A bench machine carries a loose work holder on a 10 mm seat plate, and four of these supports, one near each corner, hold the plate's underside 14 mm above the cast aluminium base. Each stands on a flat face of the base over an M4 thread, which at two of the four places is only 6 mm deep and open below, and takes from above an M2 screw that reaches 4.2 mm below the plate; the plate's nearest edge is 4 mm from the screw's axis, and nothing may stand out beyond it. Holder and resting hand press with 50 N in all, which may fall on a single support, indoors at 18 to 28 °C, and 400 supports are needed a year.

The task is a fixed height between two threads of different size. All features lie on one axis, so I turn the post from 6061 bar, with an M4 stud below and an M2 hole above. The 14 mm between shoulder and top must be equal on all four, or the plate rocks.

The body is 7 mm in diameter and stays 0.5 mm inside the plate's edge. Around the M4 thread that leaves a shoulder of 25.9 mm², so even the whole load on one post gives only 50 / 25.9 = 1.9 MPa there. An undercut of 2.9 mm diameter, 1.5 mm wide, lets the shoulder seat flat, as no thread runs out under it.

The stud is 7 mm long. Less the undercut, it still engages 4.5 mm of thread where the base is 6 mm thick. The M2 hole is 7 mm deep, so the screw clamps the plate before it can reach the bottom.

CAD program (FreeCAD, mm):

```python
"""Platform post."""

import FreeCAD as App
import Part
from FreeCAD import Vector

UP = Vector(0, 0, 1)
DOWN = Vector(0, 0, -1)
RELIEF = {3: (2.2, 1.2), 4: (2.9, 1.5), 5: (3.7, 2), 6: (4.4, 2), 8: (6.9, 1.5)}  # thread undercuts: diameter, width
BASE_HEIGHT = 30
PLATFORM_TOP = 54
PLATFORM_T = 10
POST_HEIGHT = PLATFORM_TOP - PLATFORM_T - BASE_HEIGHT
POST_SIZES = dict(d=7, stud=4, stud_length=7, tap=2, tap_depth=7)


def relief(size, shoulder):
    """The undercut of a thread that lies below a shoulder on the z axis."""
    neck, width = RELIEF[size]
    base = Vector(0, 0, shoulder - width)
    return Part.makeCylinder(size / 2, width, base).cut(Part.makeCylinder(neck / 2, width, base))


def make_pillar(height, d, stud, stud_length, tap, tap_depth):
    """A round spacer with a stud below and a tapped hole above."""
    pillar = Part.makeCylinder(d / 2, height, Vector(0, 0, 0), UP)
    pillar = pillar.fuse(Part.makeCylinder(stud / 2, stud_length, Vector(0, 0, 0), DOWN)).removeSplitter()
    ends = [e for e in pillar.Edges
            if abs(e.CenterOfMass.z + stud_length) < 1e-4 or abs(e.CenterOfMass.z - height) < 1e-4]
    pillar = pillar.makeChamfer(stud / 8, ends)
    pillar = pillar.cut(relief(stud, 0))
    pillar = pillar.cut(Part.makeCylinder(tap / 2, tap_depth, Vector(0, 0, height), DOWN))
    return pillar.removeSplitter()


result = make_pillar(POST_HEIGHT, **POST_SIZES)
Part.show(result)
```
